Design the dose dial of a bottle-top pump. It turns 300° on the housing's rim, counterclockwise from 5 mL to 1, shows 41 settings 7.5° and 0.1 mL apart and carries the stop that ends the plunger's lift.

Heights are from the rim's top, angles counterclockwise from the stop at the largest dose.
- Rim: 53 mm outside, 47 mm bore, 4 mm high. A separate ring closes the dial under it, with four tabs 3 mm high, 19 mm wide narrowing to 16.3, at 15°, 105°, 195° and 285°.
- Plunger: a column 29.9 mm thick at the lowest tread, and 0.02 mm thinner for each mm above it. Its treads, 2.2 mm wide and out to 18.9 mm radius, meet the stop at -37. Each next one counterclockwise is 1 mm higher; play is 0.2 mm either way.
- End rib in the bore: at 330°, in to 21.1 mm radius, top at -19, 1.9 mm wide at -37 and 1.5 at its top.
- Window: 20 mm wide, at 150°, from -15.5 to -6.
- Detent ring: three 2 mm feet at 60°, 180° and 300°, tops at +3.7.
- Knob: from +6.5.

Loads: 100 N up on the stop, 1.5 N·m by hand. Steam at 121 °C. 10,000 yearly.

One PP moulding carries grip, scale and stop, so no joint between them can shift the dose against its mark. All its faces draw along the axis. The ring under the rim is a separate piece, welded on, because a closed groove could neither be moulded nor fitted.

The stop is a rib 2.2 mm wide at its foot. It runs 40.7 mm up to the deck and is backed by the drum. With the play shared equally, it bears on at least 1.4 × 3.7 mm of a tread, so 100 N gives about 19 MPa; PP yields near 33. It sits 0.8 mm off the tread's middle. Centred, it would fill the tread and catch the next riser.

Below the scale only a 55° finger of the drum remains. Its two edges meet the end rib 300° apart. There 1.5 N·m at 22 mm radius is 68 N.

The 41 ticks are 5, 7 or 9 mm long and run out at the drum's lower edge, so they need no slides. Their cutter narrows upwards while the drum's face widens, so it starts 0.375 mm outside the face; with 0.1 mm less, a skin up to 0.03 mm thick would cover the last 0.9 mm of the 9 mm ones. With ticks alone 2 mL would look like 3 or 4, so nine figures 2.5 mm high, 1 to 5 by halves, are printed beside the 7 and 9 mm ticks, above the short ones, before the dial is fitted. They stand from -12.5 to -10, in the window's view; with the dial at 5 mL they run clockwise from 5 at 150° to 1 at 210°. PP sheds plain ink, so the face is flamed first, and the ink is a two-part one rated for steam at 121 °C. Paired ribs leave 2.3 mm for each detent foot.

CAD program (CadQuery, mm):

```python
"""Collar. z = 0 is the rim's underside, 4 mm below the brief's datum; the stop, the brief's 0°, stands at 120° from +x."""

from math import cos, radians, sin, tan
import cadquery as cq

DRAFT, SLOPE = 0.57, 0.01  # of deep walls, in degrees and as 1 in 100
WALL = 2
PLAY = 0.2
LEAD_IN = 0.3
BODY_Z = 26
BODY_H = 45.5
HOUSING_THREAD_H = 10
FLUTE_DEPTH = 0.2
SIDE_SLOPE = 0.02
HOUSING_R = 25.5
RIM_R = 26.5
RIM_T = 4
GUIDES = (90, 300)
GUIDE_W = 4
GUIDE_R = 20
STEPS = 41
STEP_ANGLE = 7.5
STOP_Z, STOP_R, STOP_W, STOP_BACK = 188, 15.25, 2.2, 0.8
RING_Z, SEAM_Z, COLLAR_TOP, COLLAR_R, COLLAR_FLUTES, COLLAR_WALL = 218, 221, 230.5, 28, 32, 1.8
TABS, TAB_FOOT, TAB_TOP, TAB_H = 4, 19, 16.3, 3
DRUM_Z, DRUM_R, DRUM_WALL, TICK_W, TICK_DEPTH, TICK_H = 207, 23.3, 2.4, 0.6, 0.3, (9, 7, 5)
DETENT_R = 24.9
DETENT_T = 0.8
DETENTS = 3
DETENT_FOOT = 2
DETENT_GAP = 0.2
HOUSING_Z = BODY_Z + BODY_H
LEDGE_Z = HOUSING_Z + HOUSING_THREAD_H + 1
DIAL_TURN = (STEPS - 1) * STEP_ANGLE
STOP_ANGLE = GUIDES[0] + (360 - DIAL_TURN) / 2
SKIRT_R = RIM_R + PLAY
CEILING_Z = COLLAR_TOP - COLLAR_WALL


def polar(r, angle):
    return r * cos(radians(angle)), r * sin(radians(angle))


def turned(body, angle):
    """The body, turned about the z axis."""
    return body.rotate((0, 0, 0), (0, 0, 1), angle)


def outline(points, plane="XZ", origin=(0, 0, 0)):
    """A closed outline; a point of four numbers ends an arc that passes through its last two."""
    sketch = cq.Workplane(plane, origin=origin).moveTo(*points[0][:2])
    for end in points[1:] + points[:1]:
        if len(end) == 4:
            sketch = sketch.threePointArc(end[2:], end[:2])
        else:
            sketch = sketch.lineTo(*end)
    return sketch.close()


def fluted(r, z, depth=FLUTE_DEPTH):
    """A ring of shallow flutes between crests at this radius; one flute faces -y."""
    step = 360 / COLLAR_FLUTES
    valley = r * cos(radians(step / 2)) - depth
    points = [(*polar(r, (k + 0.5) * step - 90), *polar(valley, k * step - 90)) for k in range(COLLAR_FLUTES)]
    return outline(points, "XY", (0, 0, z))


def sector(r0, r1, start, end, z=0):
    middle = (start + end) / 2
    return outline([polar(r1, start), (*polar(r1, end), *polar(r1, middle)), polar(r0, end), (*polar(r0, start), *polar(r0, middle))], "XY", (0, 0, z))


def flared_rib(length, width, height, origin):
    """An upright rib with sharp corners that widens upwards by the draft."""
    flare = 2 * height * tan(radians(DRAFT))
    return (
        cq.Workplane("XY", origin=origin)
        .rect(length, width)
        .workplane(offset=height)
        .rect(length + flare, width + flare)
        .loft(ruled=True)
    )


def collar_grip():
    """The flutes that run over collar and ring; z = 0 at their seam."""
    wires = [fluted(r, z - SEAM_Z).val() for r, z in ((COLLAR_R + 0.05, RING_Z), (COLLAR_R - 0.1, COLLAR_TOP))]
    return cq.Workplane(obj=cq.Solid.makeLoft(wires, True))


def collar_tabs(inside):
    """The four tabs that key the ring to the collar."""
    tab = outline(
        [(-TAB_FOOT / 2, 0), (TAB_FOOT / 2, 0), (TAB_TOP / 2, TAB_H), (-TAB_TOP / 2, TAB_H)], "YZ", (GUIDE_R, 0, 0)
    ).extrude(COLLAR_R + 1 - GUIDE_R)
    tab = tab.cut(cq.Workplane("XY").cylinder(4 * TAB_H, inside))
    tabs = turned(tab, 180 / TABS)
    for k in range(1, TABS):
        tabs = tabs.union(turned(tab, (k + 0.5) * 360 / TABS))
    return tabs


top, ceiling, drum, stop = (z - SEAM_Z for z in (COLLAR_TOP, CEILING_Z, DRUM_Z, STOP_Z))
lean, scale_r, inner = (ceiling - stop) * SLOPE, DRUM_R - (ceiling - drum) * SIDE_SLOPE, DRUM_R - DRUM_WALL
ribs = RIM_T + DETENT_GAP + DETENT_T + 0.8

collar = outline([
    (STOP_R - lean, top), (COLLAR_R - 1, top), (COLLAR_R + 0.5, top - 1.2), (COLLAR_R + 0.5, 0), (SKIRT_R + LEAD_IN, 0),
    (SKIRT_R, 2 * LEAD_IN), (SKIRT_R - 0.08, ceiling), (DRUM_R, ceiling),  # the chamfer traps the weld's flash
    (scale_r, drum), (scale_r - TICK_DEPTH, drum), (scale_r - TICK_DEPTH - (drum - stop) * SLOPE, stop),
    (inner + lean, stop), (inner, ceiling), (STOP_R - lean, ceiling),
]).revolve(360, (0, 0, 0), (0, 1, 0))

# under the drum only a finger is left, which meets the end rib at 5 and at 1 mL
collar = collar.cut(sector(STOP_R, HOUSING_R, GUIDES[0] - DIAL_TURN, GUIDES[0], stop).extrude(drum - stop))
finger_side = (
    cq.Workplane("XY", origin=(DRUM_R, 0, stop))
    .rect(4 * WALL, GUIDE_W - 2 * SLOPE * (STOP_Z - LEDGE_Z) + 0.02)
    .extrude(drum - stop, taper=DRAFT)
)
for turn in (0, DIAL_TURN):
    collar = collar.cut(turned(finger_side, GUIDES[0] - turn))

collar = collar.intersect(collar_grip().union(cq.Workplane("XY").cylinder(-2 * stop, HOUSING_R)))
collar = collar.cut(collar_tabs(SKIRT_R - 1))

# the stop that the treads meet, set back from the next riser
stop_rib = flared_rib(inner + 0.7 - STOP_R, STOP_W, ceiling - stop, ((STOP_R + inner + 0.7) / 2, -STOP_BACK, stop))
collar = collar.union(turned(stop_rib, STOP_ANGLE))

# ribs on either side of the detent spring's feet
for k in range(DETENTS):
    for y in (-(DETENT_FOOT + 1.5) / 2, (DETENT_FOOT + 1.5) / 2):
        rib = flared_rib(4, 1.2, ceiling - ribs + 0.3, (DETENT_R, y, ribs))
        collar = collar.union(turned(rib, (k + 0.5) * 360 / DETENTS))

# the figures are printed: 5 beside the first tick, then clockwise by halves to 1 beside the last
for k in range(STEPS):  # a tick for each 0.1 mL, longer at halves and wholes
    tick = (
        cq.Workplane("XY", origin=(scale_r + 0.05, 0, drum))  # set outward, to break the widening face all the way up
        .rect(2 * TICK_DEPTH + 0.05, TICK_W)
        .extrude(TICK_H[(k % 10 > 0) + (k % 5 > 0)], taper=0.8)
    )
    collar = collar.cut(turned(tick, -90 - k * STEP_ANGLE))

result = collar
```
